- Fixed tube on the vertical axis of a robot's base. Cables pass up through it while a gear and the turret turn round it.
- Heights are from the floor of its seat in the iron base: a 71 mm bore, 25 deep, over a 63 mm hole.
- A hollow reducer shaft, 73 mm bore, turns round it from 45 to 145.
- A ball bearing, 70 × 90 × 10, sits on it from 159 to 169 and must not creep upward. It centres a gear that pushes sideways with up to 1.7 kN at about 1,020 rpm.
- A lip seal for a 70 mm shaft runs on it from 175 to 185, in grease.
- A plastic liner presses into its top 40 mm at 62.1 mm; the liner's collar rests on the pipe's end. That end must stand above the turret's deck, at 193.
- 3,000 a year.

The bearing and the seal both want 70 mm and the liner wants 62, so the wall is 4 mm. Taken as a cantilever from the top of the seat, with the whole gear force at the bearing's middle, it sees 1,700 × 139 / 12,950 = 18 MPa and bends by under 0.02 mm. That is little enough for the gear's mesh.

I turn it from C45 tube, which saves boring out a solid bar, and grind the outside for the press fit, the bearing and the seal lip. The foot is 71.07 mm over 25 mm, a firm press in the base. Above it the pipe drops to 70.01, which clears the reducer's 73 mm bore and holds the bearing tight.

A circlip groove at 169, 67 mm across its floor, holds the bearing down. It lies above the loaded length, so it costs no strength. The pipe is 201 mm long and ends 8 mm above the deck. Its ends have 1 mm chamfers to start the presses.

The model, in build123d:

```python
"""Cable pipe."""

import math
from typing import NamedTuple
from build123d import *

X = Vector(1, 0, 0)
Z = Vector(0, 0, 1)


def polar(radius, angle):
    return radius * math.cos(math.radians(angle)), radius * math.sin(math.radians(angle))


def grid(length, width):
    return [(u * length / 2, v * width / 2) for u, v in ((1, 1), (-1, 1), (-1, -1), (1, -1))]


def oblong(length, width, radius, u=0, v=0):
    """Corners (u, v, radius) of a rounded rectangle."""
    return [(u + a, v + b, radius) for a, b in grid(length, width)]


class Key(NamedTuple):
    """DIN 6885 A: width, height, length, depth in the shaft and in the hub."""

    b: int
    h: int
    length: int
    shaft: float
    hub: float


class Teeth(NamedTuple):
    """scatter: what a tooth is cut thinner by, for its distortion in the quench."""

    module: float
    count: int
    start: float
    end: float = 0
    scatter: float = 0.05

    @property
    def backlash(self):
        return BACKLASH * self.module + self.scatter

    @property
    def tip(self):
        return self.module * (self.count + 2)

    @property
    def step(self):
        return self.tip, self.start, self.end

    @property
    def neck(self):
        """The diameter that a hob runs out over."""
        return round(self.module * (self.count - 2.5) - 0.1, 1)


class Round(NamedTuple):
    """A turned piece along z. outside, inside, necks: steps (d, from, to); clips, shims: (shaft d, z); seats: keys (key, shaft d, z); splines: teeth in its bore."""

    outside: list
    inside: list = []
    clips: list = []
    seats: list = []
    keyway: Key = None
    teeth: Teeth = None
    bevel: Teeth = None
    edge: float = 0.5
    necks: list = []
    shims: list = []
    splines: Teeth = None


CIRCLIP = {12: (1, 11.5, 1.1, 1.8), 15: (1, 14.3, 1.1, 2.2), 35: (1.5, 33, 1.6, 3.9), 55: (2, 52, 2.15, 5.4),
           70: (2.5, 67, 2.65, 6.6)}  # DIN 471: thickness, groove d, groove width, ring width
PRESSURE_ANGLE, SPLINE_PLAY = 20, 0.02
BACKLASH = 0.02  # in modules, off each gear
BEVEL_ADDENDUM, BEVEL_DEDENDUM, BEVEL_RIM, BEVEL_ROOT = 0.8, 1.15, 1.75, 0.56  # in modules; straight stub teeth
SNUG = 0.01
FIRM = 0.07
PIPE_BORE = 62
PIPE_LENGTH = 201
PIPE = Round([(71 + FIRM, 0, 25), (70 + SNUG, 25, PIPE_LENGTH)], [(PIPE_BORE, 0, PIPE_LENGTH)], [(70, 169)], edge=1)


def outline(corners):
    """The sketch through corners (u, v, radius)."""
    with BuildSketch() as sketch:
        with BuildLine():
            Polyline(*[c[:2] for c in corners], close=True)
        make_face()
        for u, v, radius in (c for c in corners if len(c) > 2 and c[2]):
            fillet(sketch.vertices().sort_by_distance((u, v, 0))[0], radius)
    return sketch.face()


def prism(plane, corners, start, end, mode=Mode.ADD, taper=0):
    extrude(plane.offset(start) * outline(corners), end - start, plane.z_dir, taper=taper, mode=mode)


def spun(plane, corners, mode=Mode.ADD):
    """Revolves corners (r, z, radius) about the plane's normal."""
    revolve(plane.location * (Plane.XZ * outline(corners)), Axis(plane.origin, plane.z_dir), mode=mode)


def contour(steps, edge, inside=False):
    """The line (r, z) along a row of steps, with a chamfer on each edge that stands out."""
    way, line = -1 if inside else 1, []
    for k, (d, start, end) in enumerate(steps):
        rises = [way * (d - steps[i][0]) / 2 if 0 <= i < len(steps) else 2 * edge for i in (k - 1, k + 1)]
        first, last = (min(edge, max(rise, 0)) for rise in rises)
        line += [(d / 2 - way * first, start), (d / 2, start + first), (d / 2, end - last), (d / 2 - way * last, end)]
    return [p for p, q in zip(line, [None] + line) if q is None or math.dist(p, q) > 1e-6]


def outer_contour(piece):
    """The outside of a turned piece; a bevel gear's starts with its face cone and back cone."""
    line = contour(piece.outside, piece.edge)
    if not piece.bevel:
        return line
    m, count, front = piece.bevel[:3]
    pitch, tip, rim = m * count / 2, m * BEVEL_ADDENDUM / math.sqrt(2), m * BEVEL_RIM / math.sqrt(2)
    return [(front * (pitch + tip) / (pitch - tip), front), (pitch + tip, pitch - tip), (pitch - rim, pitch + rim), (piece.outside[0][0] / 2, pitch + rim), *line[2:]]


def half_gap(teeth, r):
    """Half the angle, in degrees, of the gap between two involute teeth at radius r."""
    module, count, pressure = teeth.module, teeth.count, math.radians(PRESSURE_ANGLE)
    here = math.acos(min(1, module * count / 2 * math.cos(pressure) / r))
    return math.degrees((math.pi / 2 + teeth.backlash / module) / count - math.tan(pressure) + pressure + math.tan(here) - here)


def spur_gaps(teeth):
    m, count = teeth.module, teeth.count
    root = m * (count / 2 - 1.25)
    foot, top = root + 0.42 * m, teeth.tip / 2 + 0.2 * m
    flank = [polar(r, half_gap(teeth, r)) for r in (foot + (top - foot) * k / 4 for k in range(5))]
    knee, toe = (polar(root + up * m, half_gap(teeth, foot) - math.degrees(across * m / root)) for up, across in ((0.12, 0.14), (0, 0.4)))
    with BuildSketch() as gap:
        with BuildLine():
            Spline(*flank)
            ThreePointArc(toe, knee, flank[0])
            mirror(about=Plane.XZ)
            for u, v in (toe, flank[-1]):
                Line((u, v), (u, -v))
        make_face()
    return [Pos(0, 0, teeth.start) * Rot(0, 0, (k + 0.5) * 360 / count) * gap.face() for k in range(count)]


def spline_flank(piece, steps):
    """Points up one flank of a groove in a splined bore."""
    m, count = piece.splines[:2]
    foot, top = piece.inside[0][0] / 2 - 0.02, piece.splines.tip / 2 + 0.2 * m
    return [polar(r, 180 / count - half_gap(piece.splines, r) + math.degrees(SPLINE_PLAY / 2 / r)) for r in (foot + (top - foot) * k / steps for k in range(steps + 1))]


def spline_gaps(piece):
    flank, count = spline_flank(piece, 2), piece.splines.count
    with BuildSketch() as gap:
        with BuildLine():
            ThreePointArc(*flank)
            mirror(about=Plane.XZ)
            for u, v in flank[::2]:
                Line((u, v), (u, -v))
        make_face()
    return [Pos(0, 0, piece.inside[0][1]) * Rot(0, 0, k * 360 / count) * gap.face() for k in range(count)]


def bevel_flank(teeth):
    """A flank (height over the pitch cone, half the gap's width) at the heel of a mitre gear, from the root to past the tip."""
    m, count = teeth.module, teeth.count * math.sqrt(2)
    pitch = m * count / 2
    flank = [polar(r, half_gap(teeth._replace(count=count), r)) for r in (pitch + m * h for h in (-0.66, 0.15, BEVEL_ADDENDUM + 0.2))]
    return [(-BEVEL_DEDENDUM * m, BEVEL_ROOT * m)] + [(u - pitch, v) for u, v in flank]


def bevel_heel(teeth, share=1):
    """The plane across the pitch cone at that share of the way from apex to heel; its u points to the tips."""
    pitch = share * teeth.module * teeth.count / 2
    return Plane((pitch, 0, pitch), (1, 0, -1), (1, 0, 1))


def bevel_gaps(teeth):
    ends = []
    for share in (0.6, 1.1):
        root, *flank = [(u * share, v * share) for u, v in bevel_flank(teeth)]
        with BuildLine() as gap:
            Polyline(flank[0], root, (root[0], -root[1]), (flank[0][0], -flank[0][1]))
            ThreePointArc(*[(u, -v) for u, v in flank])
            Line((flank[-1][0], -flank[-1][1]), flank[-1])
            ThreePointArc(*flank[::-1])
        ends.append(bevel_heel(teeth, share) * gap.wire())
    cutter = Solid.make_loft(ends, ruled=True)
    return [Rot(0, 0, (k + 0.5) * 360 / teeth.count) * cutter for k in range(teeth.count)]


def key_place(key, d, z):
    """The floor of a key seat, on the +x side of its shaft."""
    return Plane((d / 2 - key.shaft, 0, z), Z, X)


def turned(piece):
    """Revolves a Round, and cuts its necks, circlip grooves, key seats, keyway, splines and teeth."""
    outer = outer_contour(piece)
    inner = contour(piece.inside, piece.edge, True) if piece.inside else [(0, outer[0][1]), (0, outer[-1][1])]
    spun(Plane.XY, outer + inner[::-1])
    for d, start, end in piece.necks:
        spun(Plane.XY, [(d / 2, start), (d, start), (d, end), (d / 2, end)], Mode.SUBTRACT)
    for d, z in piece.clips:
        thickness, floor, width, _ = CIRCLIP[d]
        spun(Plane.XY, oblong(d - floor, width, 0, d / 2, z + thickness / 2), Mode.SUBTRACT)
    for key, d, z in piece.seats:
        with BuildSketch(key_place(key, d, z), mode=Mode.PRIVATE) as slot:
            SlotOverall(key.length, key.b)
        extrude(slot.sketch, key.h, mode=Mode.SUBTRACT)
    if piece.keyway:
        d, start, end = piece.inside[0]
        reach = d / 2 + piece.keyway.hub
        prism(Plane.XY, oblong(reach, piece.keyway.b, 0, reach / 2), start, end, Mode.SUBTRACT)
    if piece.splines:
        extrude(spline_gaps(piece), piece.inside[0][2] - piece.inside[0][1], Z, mode=Mode.SUBTRACT)
    if piece.teeth:
        extrude(spur_gaps(piece.teeth), piece.teeth.end - piece.teeth.start, Z, mode=Mode.SUBTRACT)
    if piece.bevel:
        add(bevel_gaps(piece.bevel), mode=Mode.SUBTRACT)


piece = PIPE

with BuildPart() as part:
    turned(piece)

result = part.part
```
